- The cover over a sampler's rear housing: top, sides and front surround. It lifts off upward for service.
- Datum: x = 0 at its front edge, positive to the rear; y = 0 in the middle; z = 0 on the bench.
- Base: sides at y = ±290 and rear at x = 155. Its upper edge, under the cover, is level at z = 56 as far back as x = 23; from there it falls evenly from z = 56.6 to 55.2 at the rear.
- Front panel: face at x = 23, y = ±283, up to z = 388. The slot in it, y = -237 to 261 and z = 257 to 321, must stay open to the front.
- Rear panel: y = ±286, up to z = 396, top corners R38.5, at x = 153 to 155.
- Screws of 3.5 mm arrive from behind at y = ±277.5, z = 100 and 335, and reach x = 14.
- Lamp board: 260 x 22 mm, face at x = 10, centre z = 376, screws at y = ±122. Its lamps shine through a tinted strip of 444 x 31 x 1.5 mm.
- Handling loads only; acid vapour. Yearly need: 1,000.

This is a large visible hood with bosses inside, so it is moulded in PC-ABS with a 3.5 mm wall. It opens along its depth. A draft of 0.6 degrees over 155 mm narrows each side by only 1.6 mm toward the front.

The back is open, and the rear panel closes it with 0.5 mm to spare. In front, a 5.5 mm lip leads into a bevel that runs back to the panel at 23 mm. This leaves the slot free and hides the panel's edge. Under the top edge a brow stands forward, with a 1.5 mm recess for the strip and a window for the lamps.

Four bosses on the bevel's rear take the screws, so none shows in front. The top corners are R42.

The lower edges lie along the mould's opening direction, so a tapered slide forms them from below. The same slide makes a 1 mm shadow groove, which marks the seam with the base.

CAD program (FreeCAD, mm):

```python
"""Shell."""

import math
import FreeCAD as App
import Part
from FreeCAD import Vector

WIDTH, HEIGHT, DEPTH = 580, 400, 155  # the housing; its front rim is x = 0
SEAM = 56
WALL, SHELL_WALL = 3, 3.5
REVEAL = 1  # a shadow groove in the shell's lower edge marks the seam
DRAFT = 0.6  # degrees
SLOPE = math.tan(math.radians(DRAFT))
SHELL_R, LIP = 42, 5.5  # top corners; width of the front rim
PANEL_X = 23
RECESS = (-265, 265, -50, 375, 20)  # the bevel's inner edge
BROW = (-229, 229, 354, 396, 6)
BAND, BAND_T = (-222, 222, 361, 392, 3), 1.5
LED_WINDOW = (-110, 110, 371, 381, 4)
LED_BOARD = (260, 22, 376, 10)  # length, width, height, x of its face
LED_SCREWS = (-122, 122)
COVER_SCREWS = [(y, z) for y in (-277.5, 277.5) for z in (100, 335)]
COVER_PILOT = (2.9, 10.5, 2.6)


def grown(rect, by):
    """A rounded rectangle (u0, u1, v0, v1, r), offset outward."""
    u0, u1, v0, v1, r = rect
    return (u0 - by, u1 + by, v0 - by, v1 + by, max(r + by, 0.5))


def shape(rect, x):
    """The wire of a rounded rectangle, u along y and v along z, at x."""
    u0, u1, v0, v1, r = rect
    k = r * (1 - math.sqrt(0.5))
    edges = [
        Part.LineSegment(Vector(x, u0 + r, v0), Vector(x, u1 - r, v0)),
        Part.Arc(Vector(x, u1 - r, v0), Vector(x, u1 - k, v0 + k), Vector(x, u1, v0 + r)),
        Part.LineSegment(Vector(x, u1, v0 + r), Vector(x, u1, v1 - r)),
        Part.Arc(Vector(x, u1, v1 - r), Vector(x, u1 - k, v1 - k), Vector(x, u1 - r, v1)),
        Part.LineSegment(Vector(x, u1 - r, v1), Vector(x, u0 + r, v1)),
        Part.Arc(Vector(x, u0 + r, v1), Vector(x, u0 + k, v1 - k), Vector(x, u0, v1 - r)),
        Part.LineSegment(Vector(x, u0, v1 - r), Vector(x, u0, v0 + r)),
        Part.Arc(Vector(x, u0, v0 + r), Vector(x, u0 + k, v0 + k), Vector(x, u0 + r, v0)),
    ]
    return Part.Wire([e.toShape() for e in edges])


def prism(rect, start, end):
    """A rounded rectangle, extruded along x from start to end."""
    return Part.Face(shape(rect, start)).extrude(Vector(end - start, 0, 0))


def tapered(near, start, far, end):
    """A ruled loft from one rounded rectangle to another."""
    return Part.makeLoft([shape(near, start), shape(far, end)], True, True)


def drafted(rect, start, end, slope=SLOPE):
    """A rounded rectangle that narrows on its way from start to end."""
    return tapered(rect, start, grown(rect, -abs(end - start) * slope), end)


def rod(at, way, d, length, d_end=None):
    """A cylinder or cone from a point along a direction."""
    if d_end:
        return Part.makeCone(d / 2, d_end / 2, length, Vector(*at), way)
    return Part.makeCylinder(d / 2, length, Vector(*at), way)


NX = Vector(-1, 0, 0)


def seam_z(x):
    return SEAM + (DEPTH / 2 - x) * SLOPE


def shell_body(inset=0.0, start=0.0, end=DEPTH):
    """The housing's outer body, or the room inside it; both run on below the seam."""
    return drafted(grown((-WIDTH / 2, WIDTH / 2, -60, HEIGHT, SHELL_R), -inset + (end - DEPTH) * SLOPE), end, start)


def shell_recess(by=0.0, end=PANEL_X):
    """The bevelled hollow in the housing's front, less the brow; by grows it into the wall."""
    mouth = grown((-WIDTH / 2, WIDTH / 2, -60, HEIGHT, SHELL_R), -LIP - DEPTH * SLOPE)
    lean = (mouth[1] - RECESS[1]) / PANEL_X
    section = lambda x: grown(mouth[:4] + (RECESS[4] + lean * PANEL_X,), by * math.hypot(1, lean) - lean * x)
    brow = grown(BROW[:3] + (HEIGHT + 30, BROW[4]), -by)
    hollow = tapered(section(-1), -1, section(end), end)
    return hollow.cut(tapered(grown(brow, -0.1), -2, grown(brow, 1.2), PANEL_X + 2))


def shell_room():
    return shell_body(SHELL_WALL, 4, DEPTH + 1).cut(shell_recess(WALL))


def below_seam(up=0.0, past=5):
    front, back = -past, DEPTH + past
    points = [(front, seam_z(front) + up), (back, seam_z(back) + up), (back, -99), (front, -99)]
    outline = Part.makePolygon([Vector(x, -WIDTH, z) for x, z in points + points[:1]])
    return Part.Face(outline).extrude(Vector(0, 2 * WIDTH, 0))


def make_shell():
    _, _, z, face = LED_BOARD
    shell = shell_body()
    shell = shell.makeFillet(3, [e for e in shell.Edges if abs(e.CenterOfMass.x) < 0.01])
    shell = shell.cut(shell_room())
    shell = shell.cut(shell_recess(end=PANEL_X + 1))
    for y, z_boss in COVER_SCREWS:
        boss = rod((PANEL_X, y, z_boss), NX, 7, PANEL_X - 3, 7.5).cut(shell_recess(WALL / 2))
        shell = shell.fuse(boss).removeSplitter()
        shell = shell.cut(rod((PANEL_X, y, z_boss), NX, *COVER_PILOT))
    for y in LED_SCREWS:
        shell = shell.fuse(rod((face, y, z), NX, 5, face - 3, 5.4)).removeSplitter()
        shell = shell.cut(rod((face, y, z), NX, 1.8, 6))
    shell = shell.cut(prism(grown(BAND, 0.2), 0, BAND_T))
    shell = shell.cut(prism(LED_WINDOW, 0, 5))
    shell = shell.cut(below_seam())
    shell = shell.cut(below_seam(REVEAL).cut(shell_body(REVEAL, -6, DEPTH + 6)))
    return shell.removeSplitter()


result = make_shell()
Part.show(result)
```
